- Job: tie the foot of a sweeper's steering head to the front beam, and end the steering's travel.
- Datum: the steering axis, at the lower edge of the head channel's sides; heights count upwards.
- Head tube: 75 mm outside, on the axis, from −17 to +93 mm.
- Channel: inner faces 134 mm to each side; the middle of its top plate at +77 mm.
- Front beam: its face is 147.5 mm behind the axis.
- Stop peg on the fork: 20 mm thick, on a 70 mm radius, top at +12 mm, directly ahead when the wheel is straight. It must be stopped at 87° each way.
- Loads: the wheel pushes forwards with 1,670 N at the floor, 362 mm below the datum, and upwards along the axis with 5,200 N over a bump. The steering can drive into its stop with 160 N m.
- Outdoors; 200 a year.

The tube wants to tip forwards at its foot, so a flat plate low in the channel gives the longest lever against the top plate. I put 6 mm of S235 at +4 to +10 mm. The pull is (1,670 × 439 + 5,200 × 147.5)/70 = 21.4 kN, only 13 MPa over the 268 × 6 mm root. Laser cutting gives the whole outline, and the plate is welded to tube, channel and beam.

The front edge does the second job. It lies 6.3 mm behind the axis, where the peg's flank meets it at 87°. The peg reaches past the plate's full thickness and presses with 160/0.07 = 2.3 kN.

Ahead of that edge only a 108 mm ring surrounds the tube. It leaves 6 mm to the peg as it passes, and lets the weld run all the way round. The hole is 75.4 mm, to slip over the tube.

The part in build123d (millimetres):

```python
"""Head gusset. The origin is on the floor under the rear axle: the brief's datum lies at x = -907.5, z = 362, and forwards is -x."""

from math import atan2, copysign, cos, radians, tan
from build123d import *

UNDER = 442
SILL_LOW = 362
BEAM_FRONT = -760
KINGPIN_X, STEER = -907.5, 85  # the steering axis; degrees that the wheel steers each way in use, 2 short of the stop
CUT = Mode.SUBTRACT
X, Y, Z = Vector(1, 0, 0), Vector(0, 1, 0), Vector(0, 0, 1)


def rect(u0, u1, v0, v1, r=0):
    return [(u0, v0, r), (u1, v0, r), (u1, v1, r), (u0, v1, r)]


def shifted(corners, by, closed=True):
    """Corners (u, v, radius) moved to the left of their line, each with the angle that the line turns there."""
    at, moved = [Vector(*c[:2]) for c in corners], []
    for k, p in enumerate(at):
        before = (p - at[k - 1] if closed or k else at[1] - p).normalized()
        after = (at[(k + 1) % len(at)] - p).normalized() if closed or k < len(at) - 1 else before
        turn = atan2(before.cross(after).Z, before.dot(after))
        q = p + Z.cross(before) * by - before * by * tan(turn / 2)
        r = corners[k][2] if len(corners[k]) > 2 else 0
        moved.append((q.X, q.Y, max(r - copysign(1, turn) * by, 0) if r else 0, turn))
    return moved


def outline(corners, grow=0):
    """A sketch through corners (u, v) or (u, v, radius), larger all round by grow."""
    if sum(c[3] for c in shifted(corners, 0)) < 0:
        corners = corners[::-1]
    corners = shifted(corners, -grow)
    at, bends, edges = [Vector(*c[:2]) for c in corners], [], []
    for k, (_, _, r, turn) in enumerate(corners):
        back, on = (at[k - 1] - at[k]).normalized(), (at[(k + 1) % len(at)] - at[k]).normalized()
        reach = r * tan(abs(turn) / 2)
        crown = at[k] + (back + on).normalized() * (r / cos(turn / 2) - r) if reach > 1e-6 else None
        bends.append((at[k] + back * reach, crown, at[k] + on * reach))
    for (start, crown, end), following in zip(bends, bends[1:] + bends[:1]):
        if crown is not None:
            edges.append(Edge.make_three_point_arc(start, crown, end))
        if (following[0] - end).length > 1e-6:
            edges.append(Edge.make_line(end, following[0]))
    return Face(Wire(edges))


def across(axis, at):
    """The sketch plane across an axis: x has (y, z), y has (x, z), z has (x, y); a plane is offset."""
    if isinstance(axis, Plane):
        return axis.offset(at), axis.z_dir
    return {"x": (Plane.YZ.offset(at), X), "y": (Plane.XZ.offset(-at), Y), "z": (Plane.XY.offset(at), Z)}[axis]


def push(axis, start, end, sketches, mode):
    plane, way = across(axis, min(start, end))
    extrude([plane * s for s in sketches], abs(end - start), dir=way, mode=mode)


def slab(axis, start, end, *outlines, mode=Mode.ADD):
    """Extrudes outlines along an axis."""
    push(axis, start, end, [outline(o) for o in outlines], mode)


def rod(axis, start, end, d, places=((0, 0),), mode=Mode.ADD):
    """Extrudes circles along an axis."""
    push(axis, start, end, [Pos(*p) * Face(Wire.make_circle(d / 2)) for p in places], mode)


def holes(axis, start, end, d, places=((0, 0),)):
    rod(axis, start, end, d, places, CUT)


HEAD_HALF = 140
HEAD_T = 6
HEAD_TUBE_D = 75
PEG_RADIUS, PEG_D = 70, 20  # steering stop

with BuildPart() as gusset:
    edge = KINGPIN_X - PEG_RADIUS * cos(radians(STEER + 2)) + PEG_D / 2
    slab("z", SILL_LOW + 4, SILL_LOW + 10, rect(edge, BEAM_FRONT, HEAD_T - HEAD_HALF, HEAD_HALF - HEAD_T))
    rod("z", SILL_LOW + 4, SILL_LOW + 10, 108, [(KINGPIN_X, 0)])
    holes("z", SILL_LOW, UNDER, HEAD_TUBE_D + 0.4, [(KINGPIN_X, 0)])

result = gusset.part
```
